- The lower support of a dropout fuse holder: it lets the holder swing, hang and be lifted out with a stick.
- Datum: the insulator's axis for heights, and the outer face of its steel end insert for distances outward.
- Insert: M8 carriage bolt at height 55 mm; 4.4 mm location holes at 45 and 65 mm. A 3 mm copper terminal goes under the same bolt's head, and the bolt's 8 mm square neck reaches 2 mm past it into this part.
- Holder's trunnion: 12 mm pivots, 64 mm over their ends, at height 113 mm and 31 mm out. Between them the body is 49 mm wide.
- In a fault the holder jumps 4 mm toward the insulator's top and must then stop. The trunnion's cams reach 11 mm that way from the pivot.
- Arms on the trunnion, 22 mm long and 8 mm thick, must be stopped after 168° of swing.
- Two contact leaves, 11 mm wide, are riveted 4 mm out and 19 mm either side of centre, with 3 mm rivets at heights 76 and 85.5 mm.
- Load: 500 N outward at height 138 mm. Carries 100 A.
- Yearly need: 30,000.

Slots, stops, contact seats and a mounting tongue all belong in fixed places around one pivot, and the part carries current. One investment casting in phosphor bronze does this without joints, and it doesn't rust.

Two 5 mm cheeks stand 50 mm apart, which leaves the trunnion 0.5 mm a side. Their slots are 12.6 mm wide and open toward the top, so the holder hangs by its weight and lifts out. Bevels of 3 mm inside the fingers lead it in when it arrives off centre.

Inside the cheeks, shoulders 15 mm from the pivot stop the cams after their 4 mm jump, and ledges catch the arms of the falling holder.

The tongue is 10 mm thick. At the bolt, 500 N × 83 mm on 550 mm³ is 75 MPa, against about 130 for the cast bronze. Two pegs keep it straight on one bolt. The seats of contacts and terminal are milled flat.

The part in CadQuery (millimetres):

```python
"""Hinge. x counts from the insulator's middle: the end insert's outer face is at x = -152, and outward is -x. z is the height above the insulator's axis."""

import cadquery as cq

BOLT_Z = 55
BOLT_HOLE = 9
KEY_D = 4
KEY_H = 2
KEY_Z = (BOLT_Z - 10, BOLT_Z + 10)
PIVOT_X = -183
PIVOT_Z = 113
STOP_ARM_L, STOP_ARM_T = 22, 8
CAM_X = 5.5
CAM_R = 5.5
RECOIL = 4
HINGE_X, HINGE_W, TONGUE_T, TONGUE_W, TONGUE_Z = -152, 60, 10, 24, 42
SHELF_T, SHELF_Z, WINDOW_W, CHEEK_T, POCKET_W, RIM_W, RIM_H = 4, (68, 103), 24, 5, 12.6, 3, 1
FINGER_TIP, CHEEK_NOSE = (-164, 126, 2.5), (-267, 151, 19)
SHOULDER_X, LEDGE_X, LEDGE_Z, LEDGE_W = CAM_X + CAM_R + RECOIL, -15, -12, 5.5  # from the pivot, inside the cheeks
LEAD_IN, TIP_LEAD, TOP_LEAD, TOP_LEAD_L = 3, 8, 4, 50  # bevels inside the fingers
CAST_R = 1
LEAF_Y = 19
RIVET_HOLE = 3.1
RIVET_Z = (76, 85.5)


def outline(corners):
    """A face through corners (x, y) or (x, y, radius)."""
    face = cq.Sketch().polygon([c[:2] for c in [*corners, corners[0]]])
    for x, y, *radius in corners:
        if radius:
            face = face.vertices(cq.selectors.NearestToPointSelector((x, y, 0))).fillet(radius[0]).reset()
    return face


def keys(x, height):
    """The two pegs that enter an end insert."""
    return cq.Workplane("YZ", origin=(x, 0, 0)).pushPoints([(0, z) for z in KEY_Z]).circle(KEY_D / 2).extrude(height)


low, high = SHELF_Z
outside = cq.Workplane("XZ", origin=(0, -HINGE_W / 2, 0))
inside = cq.Workplane("XZ", origin=(0, -HINGE_W / 2 + CHEEK_T, 0))
front = cq.Workplane("YZ", origin=(HINGE_X, 0, 0))

cheek = outline([(HINGE_X, low), (HINGE_X, high), (FINGER_TIP[0], high), FINGER_TIP, CHEEK_NOSE, (HINGE_X - TONGUE_T, low)])

floor, roof = PIVOT_Z - POCKET_W / 2, PIVOT_Z + POCKET_W / 2
ramp = [(PIVOT_X + SHOULDER_X + 2, floor), (HINGE_X - SHELF_T, high)]
pocket = (
    outside.polyline([(PIVOT_X, floor), *ramp, (HINGE_X, high), (HINGE_X, roof + 3), (PIVOT_X + 12, roof), (PIVOT_X, roof)])
    .threePointArc((PIVOT_X - POCKET_W / 2, PIVOT_Z), (PIVOT_X, floor))
    .close()
)
opening = pocket.extrude(-CHEEK_T)
pocket_rim = pocket.toPending().offset2D(RIM_W).extrude(-RIM_H)

field = (
    outside.polyline([(HINGE_X, low), (HINGE_X, FINGER_TIP[1] - 2), CHEEK_NOSE[:2], (HINGE_X - TONGUE_T, low)])
    .close()
    .offset2D(-RIM_W)
    .extrude(-RIM_H)
    .edges("<X")
    .fillet(CHEEK_NOSE[2] - RIM_W)
    .cut(pocket_rim)
)

hinge = (
    outside.placeSketch(cheek)
    .extrude(-CHEEK_T)
    .cut(opening)
    .faces("<Y")
    .edges()
    .filter(lambda edge: edge.Center().z > low + 1)
    .fillet(CAST_R)
    .cut(field)
)

# lead-in for the trunnion
tip = (FINGER_TIP[0], -HINGE_W / 2 + CHEEK_T, FINGER_TIP[1])
top = (FINGER_TIP[0] - CHEEK_NOSE[0], 0, FINGER_TIP[1] - CHEEK_NOSE[1])
for along, lead, reach in ((0, 0, -1), TIP_LEAD, TIP_LEAD), (top, TOP_LEAD, TOP_LEAD_L):
    bevel = (
        cq.Workplane(cq.Plane(tip, (0, -1, 0), along))
        .polyline([(0, 0), (0, lead), (LEAD_IN, 0)])
        .close()
        .extrude(reach, both=True)
    )
    hinge = hinge.cut(bevel)

# the recoil shoulder, and the ledge that stops the falling holder
under, stop = PIVOT_Z + LEDGE_Z, PIVOT_Z - STOP_ARM_T / 2
shoulder = outline([(PIVOT_X + SHOULDER_X, floor), (PIVOT_X + SHOULDER_X, under), (HINGE_X - SHELF_T, under), *reversed(ramp)])
ledge = outline([(PIVOT_X + LEDGE_X, under), (PIVOT_X + LEDGE_X, stop, CAST_R), (PIVOT_X - STOP_ARM_L - 0.5, stop), (PIVOT_X - STOP_ARM_L + 2.5, under, CAST_R)])
hinge = hinge.union(inside.placeSketch(shoulder).extrude(-LEDGE_W))
hinge = hinge.union(inside.placeSketch(ledge).extrude(-LEDGE_W))
hinge = hinge.mirror("XZ", union=True)

tongue = (
    front.polyline([(-TONGUE_W / 2, TONGUE_Z), (TONGUE_W / 2, TONGUE_Z), (HINGE_W / 2, low), (-HINGE_W / 2, low)])
    .close()
    .extrude(-TONGUE_T)
)
shelf_w = HINGE_W / 2 - CHEEK_T - WINDOW_W / 2
shelf_y = (WINDOW_W + shelf_w) / 2
shelves = (
    front.pushPoints([(y, (low + high) / 2) for y in (-shelf_y, shelf_y)])
    .rect(shelf_w, high - low)
    .extrude(-SHELF_T)
)
hinge = (
    hinge.union(tongue)
    .union(shelves)
    .edges("|Z")
    .filter(lambda edge: abs(edge.Center().x - (HINGE_X - SHELF_T)) < 1e-4 and low < edge.Center().z < under)
    .fillet(CAST_R / 2)
)

bolt_hole = front.pushPoints([(0, BOLT_Z)]).rect(BOLT_HOLE, BOLT_HOLE).extrude(-TONGUE_T)
rivet_holes = (
    front.pushPoints([(y, z) for y in (-LEAF_Y, LEAF_Y) for z in RIVET_Z])
    .circle(RIVET_HOLE / 2)
    .extrude(-TONGUE_T)
)
hinge = hinge.cut(bolt_hole).cut(rivet_holes).union(keys(HINGE_X, KEY_H))

result = hinge
```
